Each of these tubes takes liquid feed from a hose of 4 mm bore through the headplate of a glass bioreactor and lets it drip into the culture. It stands in a 4.6 mm hole through a 316L body that reaches from 18 mm below the plate's top face to 10 mm above it, with the next tube 7.8 mm away on centres. Foam can rise to 33 mm below that top face, the vessel holds up to 0.5 bar, and the tube is steamed at 121 °C with the rest; with four to a reactor, 800 are needed a year.

Sawn 316L tube, 4.5 mm outside and 2.1 mm inside, is turned at one end only. It matches the body, so the two can be welded.

The tube is 49 mm long. Its lower end hangs 6 mm below the body: drops fall off there instead of creeping along the plate, the weld has room round it, and the highest foam stays 9 mm below the mouth.

At the top, the last 9 mm form the hose barb. The crest keeps the tube's own 4.5 mm, so nothing has to be added, and it stretches the 4 mm hose by 0.5 mm. Behind it the neck is cut to 3.7 mm, where the hose closes again behind a square edge. At 0.5 bar the hose is pushed off with only 0.05 × 15.9 mm² = 0.8 N. The bore leaves 0.8 mm of wall at the neck. The neck starts 6 mm above the body, so the hose goes fully on.

The model, in CadQuery:

```python
"""Feed tube."""

import cadquery as cq

FEED_TUBE_D = 4.5
FEED_TUBE_BORE = 2.1
FEED_TUBE_Z = (-24, 25)
FEED_NECK_D, FEED_BARB = 3.7, (9, 4)  # for 4 mm hose; lengths of the whole and of its cone


def turned(*profile, bore):
    """Round piece with a bore, from a profile (radius, height) that runs from one end to the other."""
    return (
        cq.Workplane("XZ")
        .polyline([(bore / 2, profile[0][1]), *profile, (bore / 2, profile[-1][1])])
        .close()
        .revolve(360, (0, 0, 0), (0, 1, 0))
    )


def barb(stem_d, crest_d, length, top):
    """Profile of a hose barb that ends at top."""
    return [(stem_d / 2, top - length), (crest_d / 2, top - length), (crest_d / 2, top - length + 1), (stem_d / 2 - 0.25, top)]


FEED_NECK_Z = FEED_TUBE_Z[1] - FEED_BARB[0]
FEED_TUBE = [(FEED_TUBE_D / 2, FEED_TUBE_Z[0]), (FEED_TUBE_D / 2, FEED_NECK_Z), (FEED_NECK_D / 2, FEED_NECK_Z), *barb(FEED_NECK_D, FEED_TUBE_D, FEED_BARB[1], FEED_TUBE_Z[1])]

result = turned(*FEED_TUBE, bore=FEED_TUBE_BORE)
```
